- Four of these hold a centrifuge's steel guard ring upright on the sheet base: 8,000 a year for 2,000 machines.
- Datum: the point where the ring's outer face meets the base's upper face, x outward from the ring, z up.
- Ring: outside radius 106 mm, wall 5 mm, with an M5 thread at z = 16 mm.
- Base: 2 mm steel with a 5.5 mm hole at x = 16 mm, reached from below.
- The ring stands on the base, so its weight does not rest on the feet. With the machine turned over for service, ring and lock hang from them: about 5 kg, or 50 N.
- The ring is there to catch a burst rotor. What then reaches the feet is not known.
- Dry indoor air inside the machine.

An angle with one screw each way does this job. It is cut by laser and folded once from 2 mm DC01, a soft steel that bends easily, then zinc-plated. At 8,000 a year it needs no press tool.

Both legs are 25 mm long with a 5.5 mm hole 16 mm from the corner, so the foot fits either way round. The bend has a 2 mm inner radius and ends 4 mm from the corner. The holes begin at 13 mm, so folding does not distort them.

The width is 24 mm. Against a ring of 106 mm radius, a flat leg of that width stands off 0.7 mm at its edges; the screw pulls it up in the middle, where it touches.

If one foot had to carry the whole 50 N, the section through its base hole would see 50 x 16 / (18.5 x 2² / 6) = 65 MPa, under half of the 140 MPa at which the softest DC01 yields. The jolt of a burst is left to the burst test.

The model, in CadQuery:

```python
"""Ring foot."""

import cadquery as cq

SHEET = 2
SETBACK = 2 * SHEET  # bends have an inner radius of one thickness
RING_SCREW = 16
RING_FOOT_W = 24

length = RING_SCREW + 9

foot = (
    cq.Workplane("XZ")
    .moveTo(length, 0)
    .lineTo(SETBACK, 0)
    .tangentArcPoint((0, SETBACK), relative=False)
    .lineTo(0, length)
    .lineTo(SHEET, length)
    .lineTo(SHEET, SETBACK)
    .tangentArcPoint((SETBACK, SHEET), relative=False)
    .lineTo(length, SHEET)
    .close()
    .extrude(RING_FOOT_W / 2, both=True)
)

# one screw hole in each leg
foot = foot.cut(cq.Workplane("XY").moveTo(RING_SCREW, 0).circle(2.75).extrude(2 * SHEET))
foot = foot.cut(cq.Workplane("YZ").moveTo(0, RING_SCREW).circle(2.75).extrude(2 * SHEET))

result = foot
```
